- Fixed abutment for the screw that tensions a chain's tail bearing.
- It stands square on a flat steel beam side. x is measured out from that face, heights from the screw's axis.
- Screw: M20, axis at x 34.9, free to turn; its collar nuts push on the lug with up to 3.8 kN along the axis.
- Two M8 threaded rods, at x 34.9 and heights ±36, move with the bearing. They and their nuts, 13 mm across flats, must pass through.
- Guide angles end against the lug; their backs lie at heights ±76.9, and they are welded to it.
- The screw's setting must be lockable from the side away from the beam.
- 40 a year.

The thrust acts 34.9 mm off the beam and tries to peel the lug away: 3.8 kN x 34.9 = 133 N m at the weld. A plate 19 mm thick and 166.5 high has a section modulus of 10,070 mm³ there, so it sees 13 MPa.

That height also carries the plate 6.35 mm past each guide's back, which leaves a ledge for the weld. The lug reaches 66 mm out, with its outer corners cut off at 20 mm.

The screw turns in a plain 20.5 mm hole. The rods get 18 mm holes, since an M8 nut is 15 mm over its corners. For locking, an M8 thread runs in from the outer edge and breaks into the screw's hole, so a soft-tipped screw can press on the thread. The 19 mm thickness leaves 5.5 mm either side of it. S235 plate is laser-cut, drilled and tapped.

The part in build123d (millimetres):

```python
"""Take-up lug."""

from build123d import *

T6 = 6.35
T19 = 19.05
GUIDE_OUT, GUIDE_LIP, GUIDE_HALF = 38.1, 25.4, 51.5
PACK_BOLTS = 72
PACK_HEAD_HOLE = 18
TAKE_UP_LUG_W = 66
LOCK_SCREW_L = 20
X = Vector(1, 0, 0)
Y = Vector(0, 1, 0)


def along(x, y, z, way=1):
    """Place for a piece drawn in side view: its z points to +x, or with way -1 to -x."""
    return Location(Plane((x, y, z), x_dir=Y * way, z_dir=X * way))


def grid(dx, dy, nx, ny, at=(0, 0)):
    return [(at[0] + dx * (i - (nx - 1) / 2), at[1] + dy * (j - (ny - 1) / 2)) for i in range(nx) for j in range(ny)]


def span(u0, u1, v0, v1, mode=Mode.ADD):
    with Locations(((u0 + u1) / 2, (v0 + v1) / 2)):
        Rectangle(abs(u1 - u0), abs(v1 - v0), mode=mode)


def holes(d, places):
    if places:
        with Locations(*places):
            Circle(d / 2, mode=Mode.SUBTRACT)


LOCK_SCREW = along(GUIDE_OUT - T6 / 2 + 20 / 2 + LOCK_SCREW_L, 0, T19 / 2)  # its brass tip bears on the M20 screw

with BuildPart() as lug:
    with BuildSketch() as face:
        span(0, TAKE_UP_LUG_W, -GUIDE_HALF - GUIDE_LIP - T6, GUIDE_HALF + GUIDE_LIP + T6)
        chamfer(face.vertices().group_by(Axis.X)[-1], 20)
        holes(20.5, [(GUIDE_OUT - T6 / 2, 0)])
        holes(PACK_HEAD_HOLE, grid(0, PACK_BOLTS, 1, 2, (GUIDE_OUT - T6 / 2, 0)))
    extrude(amount=T19)
    with Locations(LOCK_SCREW):
        Cylinder(4, 2.5 * LOCK_SCREW_L, mode=Mode.SUBTRACT)  # M8

result = lug.part
```
